In the hinge of a drone's folding arm, this part turns with the arm, slides along the hinge axis and must pull the arm onto its stop at both ends of a 109° swing, then hold it against 35 N·mm with some travel left for wear. Heights count from the arm's underside: the fixed mate, of glass-filled nylon, has its face at 0.2 mm and two opposite lobes 1.2 mm high, each with a 55° flat top and 30° ramps, and the stops lie 54.5° either side of the lobes' middle. The arm's socket is 6.7 mm across with two flats 5.6 mm apart, a 2.5 mm tube runs through the centre, and a spring of 5.2 mm outside diameter bears down at 3.2 mm with 25 to 28 N, rising to 40 N over the lobes; 240,000 a year, used outdoors.

Sliding under load against filled nylon calls for acetal, and the quantity calls for moulding. The body is a disc 6.6 mm across and 1.2 mm thick, with its back at 3.2 mm, where the spring sits. Two flats 5.4 mm apart key it in the socket with about 0.1 mm of play each side, and the 2.65 mm bore clears the tube.

Two opposite teeth, 1.2 mm high, have 24° lands and the same 30° ramps as the mate. At either stop they have come 54.5 − 27.5 − 12 = 15° down the ramp. That is half of it, so 0.6 mm is left for play and wear. The play at the flats lets the cam turn about 3° further down, which takes 0.13 mm and leaves about 0.47 mm for wear. Without friction the ramps hold 25 × 1.2 / 0.524 = 57 N·mm, above the 35 asked.

When the lands cross the lobes, 40 N rests on about 2 mm², or 20 MPa. Notches at the ends of the teeth keep the gate's stub off the sliding fit.

CAD program (CadQuery, mm):

```python
"""Sliding cam. Its teeth lie along x, its two flats key it in the arm."""

import math
import cadquery as cq

RIVET_PLAY = 0.1
RIVET = (2.5, 0.2)
CAM_D = 6.6
CAM_FLATS = 5.4
CAM_GATE_X = 2.75
CAM_FACE, CAM_RISE, CAM_LIFT, CAM_DISC = 0.2, 1.2, 0.6, 1.2  # at either stop half of the ramp is left for play and wear
TOOTH_TOP = 12
CAM_FLANK = 30
SPRING_SEAT = CAM_FACE + 2 * CAM_RISE - CAM_LIFT + CAM_DISC


def polar(r, degrees):
    return r * math.cos(math.radians(degrees)), r * math.sin(math.radians(degrees))


def cam_lobes(land, z, rise, centre):
    """Two opposite lobes whose ramps rise evenly with the angle."""
    lobes = []
    for middle in (centre, centre + 180):
        stations = [(-land - CAM_FLANK * k / 3, 1 - k / 3) for k in (3, 2, 1, 0)] + [(land + CAM_FLANK * k / 3, 1 - k / 3) for k in range(4)]
        sections = []
        for angle, share in stations:
            inner, outer, back = polar(0.8, middle + angle), polar(4.5, middle + angle), z - math.copysign(0.25, rise)
            tip = z + rise * share - math.copysign(0.01, rise) * (share == 0)
            points = [(*inner, back), (*outer, back), (*outer, tip), (*inner, tip)]
            sections.append(cq.Wire.makePolygon([cq.Vector(*p) for p in points], close=True))
        lobes.append(cq.Solid.makeLoft(sections, True))
    return lobes


def gate_pockets():
    """Notches that keep the gate's vestige off the faces that fit and slide."""
    return cq.Workplane("XY").rarray(CAM_GATE_X + 4, 1, 2, 1).rect(4 - CAM_GATE_X, 1.3).extrude(5, both=True)


face = SPRING_SEAT - CAM_DISC
outline = (
    cq.Workplane("XY")
    .circle(CAM_D / 2)
    .extrude(5, both=True)
    .intersect(cq.Workplane("XY").box(10, CAM_FLATS, 10))
)
bore = cq.Workplane("XY").circle((RIVET[0] + 1.5 * RIVET_PLAY) / 2).extrude(5, both=True)
recess = cq.Workplane("XY", origin=(0, 0, face + 0.1)).circle(3.4 / 2).extrude(-(face + 0.1 + 5))

cam = cq.Workplane("XY", origin=(0, 0, face)).circle((CAM_D + 1) / 2).extrude(CAM_DISC)
for lobe in cam_lobes(TOOTH_TOP, face, -CAM_RISE, 0):
    cam = cam.union(cq.Workplane(obj=lobe))

result = cam.intersect(outline).cut(bore).cut(recess).cut(gate_pockets())
```
